- Input gear of a robot's elbow reducer, carried by the motor's shaft alone.
- Datum: the motor's flange face.
- Shaft: 14 mm, from a shoulder at 6 mm to its end at 22 mm, with a 5 mm key and an M5 thread in its end.
- Two planet gears, module 0.8, 51 teeth, at 41 to 49 mm, each 27.2 mm from the axis.
- A lip seal for a 25 mm shaft sits at 10 to 17 mm, with grease beyond it. Motor and gear are pushed through it together.
- Peak torque 6 N m, up to 4,240 rpm.
- Yearly need: 1,500.

With 27.2 mm centres and 51-tooth planets, the pinion has 17 teeth. It is only 15.2 mm over the tips, too small to hold a 14 mm shaft. So the shaft ends in a 25 mm hub, and the teeth stand ahead of it on a neck.

The hub's outside is also the seal's running face, and the small teeth pass the lip without touching it. The hub enters from the lip's back and spreads it, but a free lip is about 1 mm tighter than its shaft. A 0.4 mm chamfer on the hub's front edge would only come down to 24.2 mm, and its sharp corners could cut the lip. So this edge has a smooth 1.25 mm radius instead, which begins at 22.5 mm, inside the free lip.

The neck is 11 mm, just under the 11.6 mm root circle, so the hob runs out freely. A 5.5 mm hole through it lets a long M5 screw draw the pinion onto the shaft. Grease could pass the lip seal by this hole and the keyway, so a copper sealing ring lies under the screw's head. The neck then sees 6,000 / 245 mm³ = 24 MPa in torsion.

The bore is blind, so the keyway ends in a 3 mm wide groove where the slotting tool drops its chips. 16MnCr5 is hobbed and case-hardened, and the hub is ground. Its front radius is then polished, as grinding leaves an edge where the two meet.

CAD program (CadQuery, mm):

```python
"""J3 pinion."""

import math
import cadquery as cq

LEAD_IN = 0.4
LIP_RADIUS = 1.25  # on the hub's front edge, which spreads the seal's lip: it begins at 22.5, inside the free lip of about 24

start, hub_end, teeth_start, end = 6, 25, 40, 50
hub_d, neck_d = 25, 11
bore, floor, through_d = 14, 22.3, 5.5
key_width, key_depth = 5, 2.3  # DIN 6885: width and depth in hub

module, count = 0.8, 17
thinned = 0.06  # modules off each tooth: a mesh bears 0.165 modules of growth, ovality and centre error before it binds
backlash = thinned * module
pitch = module * count / 2
tip = module * (count + 2) / 2


def polar(radius, angle):
    return radius * math.cos(math.radians(angle)), radius * math.sin(math.radians(angle))


def half_gap(r):
    """Half the angle of an involute tooth gap at radius r; 20 degrees pressure angle."""
    involute = lambda a: math.tan(a) - a
    pressure = math.radians(20)
    return math.degrees(math.pi / 2 / count + backlash / 2 / pitch - involute(pressure) + involute(math.acos(min(1, pitch * math.cos(pressure) / r))))


def gap_solid():
    """A tooth gap from the points of one flank, root first."""
    root = pitch - 1.25 * module
    low = max(root, pitch * math.cos(math.radians(20)))
    flank = [polar(r, half_gap(r)) for r in (root, low, pitch, tip + 0.05, tip + 0.3 * module)]
    other = [(x, -y) for x, y in flank]
    return (
        cq.Workplane("XY", origin=(0, 0, teeth_start))
        .moveTo(*flank[0])
        .lineTo(*flank[1])
        .threePointArc(flank[2], flank[3])
        .lineTo(*flank[4])
        .lineTo(*other[4])
        .lineTo(*other[3])
        .threePointArc(other[2], other[1])
        .lineTo(*other[0])
        .close()
        .extrude(end - teeth_start)
    )


# The turned blank, with a lead-in on each outer corner
pinion = (
    cq.Workplane("XZ")
    .moveTo(hub_d / 2 - LEAD_IN, start)
    .lineTo(hub_d / 2, start + LEAD_IN)
    .lineTo(hub_d / 2, hub_end - LIP_RADIUS)
    .tangentArcPoint((-LIP_RADIUS, LIP_RADIUS))
    .lineTo(neck_d / 2, hub_end)
    .lineTo(neck_d / 2, teeth_start)
    .lineTo(tip - LEAD_IN, teeth_start)
    .lineTo(tip, teeth_start + LEAD_IN)
    .lineTo(tip, end - LEAD_IN)
    .lineTo(tip - LEAD_IN, end)
    .lineTo(through_d / 2 + LEAD_IN, end)
    .lineTo(through_d / 2, end - LEAD_IN)
    .lineTo(through_d / 2, floor + LEAD_IN)
    .lineTo(through_d / 2 + LEAD_IN, floor)
    .lineTo(bore / 2, floor)
    .lineTo(bore / 2, start + LEAD_IN)
    .lineTo(bore / 2 + LEAD_IN, start)
    .close()
    .revolve(360, (0, 0), (0, 1))
)

# The relief at the end of the blind keyway
chip_groove = cq.Workplane("XY", origin=(0, 0, floor - 3)).circle(bore / 2 + key_depth + 0.5).extrude(3)
pinion = pinion.cut(chip_groove)

keyway = cq.Workplane("XY", origin=(0, 0, start)).box(
    bore / 2 + key_depth, key_width, floor - 3 - start, centered=(False, True, False)
)
pinion = pinion.cut(keyway)

# Spur teeth, one of them on +x. They are finish-hobbed, not ground
gap = gap_solid()
for k in range(count):
    pinion = pinion.cut(gap.rotate((0, 0, 0), (0, 0, 1), 360 * (k + 0.5) / count))

result = pinion
```
